This part is the floor of a benchtop instrument cabinet and ties its open, three-sided shell together. Datum: middle of the shell's front outer face at its lower edge; y runs back, z up. Inside, the shell is 347 wide, with its front at y = 1.5 and front corners of radius 23.5. The rear panel's inner face is at y = 296.5. Both carry 0.07 of paint.

M4 screws enter at z = 14: from each side at y = 50, 155 and 258, from the rear at x = ±60. M4 screws from above at (±147.3, 44.2) and (±131, 24.8) hold the front feet; M4 screws from below at (±145, 268) hold the rear feet. A tray 330 × 166 rests on top, centred at y = 93; recesses in its underside, 10 wide and 3 deep, take the heads of the front feet's screws. An M4 earth stud at (140, 225) needs bare metal. The cabinet weighs 20 kg; if it rocks, two feet take 100 N each. We build 30 a year.

The floor needs upright edges for the side and rear screws, so it is one laser-cut sheet of 2 mm DC01 steel with four bent flanges. They stand 22 high, which leaves 8 mm of metal above the screws' centres.

The outline keeps 0.3 from shell and rear panel all round. Two coats of paint take 0.14 of that, and the screws draw the shell in. The front corners are rounded to 23.2, and the flanges stop short of them, so only straight bends are needed. Round-ended reliefs, 2 wide, free each bend's ends.

Two millimetres would hold fewer than three M4 threads, so the side, rear and rear-foot screws get press nuts in 5.4 holes. The front feet's screws pass through 4.5 holes. The press nuts and the earth stud go in before the sheet is powder coated, with the nuts' threads plugged and the earth point masked.

The part in CadQuery (millimetres):

```python
"""Base. The solid's origin is the brief's datum; the named places count z from the bench, FOOT_H lower, and CABINET converts them."""

import math
import cadquery as cq

X, Y, Z = cq.Vector(1, 0, 0), cq.Vector(0, 1, 0), cq.Vector(0, 0, 1)
CLEARANCE = {2.5: 2.9, 3: 3.4, 4: 4.5, 5: 5.5}
PRESS_NUT = {2.5: (4.2, 6.3, 1.5), 3: (4.2, 6.3, 1.5), 4: (5.4, 7.9, 2)}  # shank, body, height
WIDTH, FOOT_H, CORNER_R = 350, 10, 25
DEPTH = 298
SHEET, BASE_T = 1.5, 2  # bends have an inside radius of one thickness
BASE_PLAY = 0.3  # all round: the open shell springs over the base, and is screwed tight on it
BASE_FLANGE = 22
PAN_FLANGE_X = 140
PAN_FLANGE_Y = (32, 270)
BASE_SCREW_Z = 24
REAR_SCREW_X = 60  # where the rear panel is free to follow lid and base
DISC_AT = (160, 17)
DISC_HOLE_R, DISC_HOLE_ANGLE, DISC_TURN = 30, 25, 140
REAR_FOOT_AT = (145, 268)
STUD_D = 4

CABINET = (0, 0, -FOOT_H)
base_side_screws = [(y, BASE_SCREW_Z) for y in (50, 155, 258)]
base_rear_screws = [(x, BASE_SCREW_Z) for x in (-REAR_SCREW_X, REAR_SCREW_X)]
disc_screws = []
for side in (-1, 1):
    for a in (-DISC_HOLE_ANGLE, DISC_HOLE_ANGLE):
        angle = math.radians(90 + side * (DISC_TURN - 90) + a)
        disc_screws.append((side * DISC_AT[0] + DISC_HOLE_R * math.cos(angle), DISC_AT[1] + DISC_HOLE_R * math.sin(angle)))
rear_feet = [(side * REAR_FOOT_AT[0], REAR_FOOT_AT[1]) for side in (-1, 1)]
EARTHED = (140, 225)


def flange(corner, out, t, height, run):
    """A bend and its flange: corner is where the two outer faces would meet."""
    outer = 2 * t
    k = math.sqrt(0.5)
    return (
        cq.Workplane(cq.Plane(origin=corner, xDir=out, normal=out.cross(Z)))
        .moveTo(-outer, 0)
        .threePointArc((-outer + outer * k, outer - outer * k), (0, outer))
        .lineTo(0, height)
        .lineTo(-t, height)
        .lineTo(-t, outer)
        .threePointArc((-outer + t * k, outer - t * k), (-outer, t))
        .close()
        .extrude(run / 2, both=True)
    )


def flange_notch(body, middle, out, length, t):
    """What a flat face gives up to a bend along its edge, with a round-ended relief at each end."""
    plane = cq.Plane(origin=middle, xDir=out, normal=Z)
    strip = cq.Workplane(plane).rect(4 * t, length).extrude(t)
    reliefs = cq.Workplane(plane).rarray(1, length + t, 1, 2).slot2D(6 * t, t).extrude(t)
    return body.cut(strip).cut(reliefs)


def pan(t, height, play):
    """A flat that lies in the shell with play all round, with four flanges that stand up."""
    middle, length, inset = sum(PAN_FLANGE_Y) / 2, PAN_FLANGE_Y[1] - PAN_FLANGE_Y[0], SHEET + play
    half = WIDTH / 2 - inset
    edges = [
        ((half, middle, 0), X, length),
        ((-half, middle, 0), -X, length),
        ((0, inset, 0), -Y, 2 * PAN_FLANGE_X),
        ((0, DEPTH - inset, 0), Y, 2 * PAN_FLANGE_X),
    ]
    folded = (
        cq.Workplane("XY")
        .box(2 * half, DEPTH - 2 * inset, t, centered=(True, False, False))
        .translate((0, inset, 0))
        .edges("|Z and <Y")
        .fillet(CORNER_R - inset)
    )
    for spot, out, run in edges:
        folded = flange_notch(folded, spot, out, run, t)
        folded = folded.union(flange(spot, out, t, height, run))
    return folded


def pierce(points, d):
    """Cutters for upright holes through the flat at these places."""
    return cq.Workplane("XY").pushPoints(points).circle(d / 2).extrude(BASE_T, both=True)


nut_d = PRESS_NUT[4][0]
side_nuts = cq.Workplane("YZ", origin=CABINET).pushPoints(base_side_screws).circle(nut_d / 2).extrude(WIDTH / 2, both=True)
rear_nuts = (
    cq.Workplane("XZ", origin=CABINET)
    .workplane(offset=-DEPTH / 2)
    .pushPoints(base_rear_screws)
    .circle(nut_d / 2)
    .extrude(-DEPTH)
)

base = (
    pan(BASE_T, BASE_FLANGE, BASE_PLAY)
    .cut(pierce(disc_screws, CLEARANCE[4]))
    .cut(pierce([EARTHED], STUD_D))
    .cut(side_nuts)
    .cut(rear_nuts)
    .cut(pierce(rear_feet, nut_d))
)

result = base
```
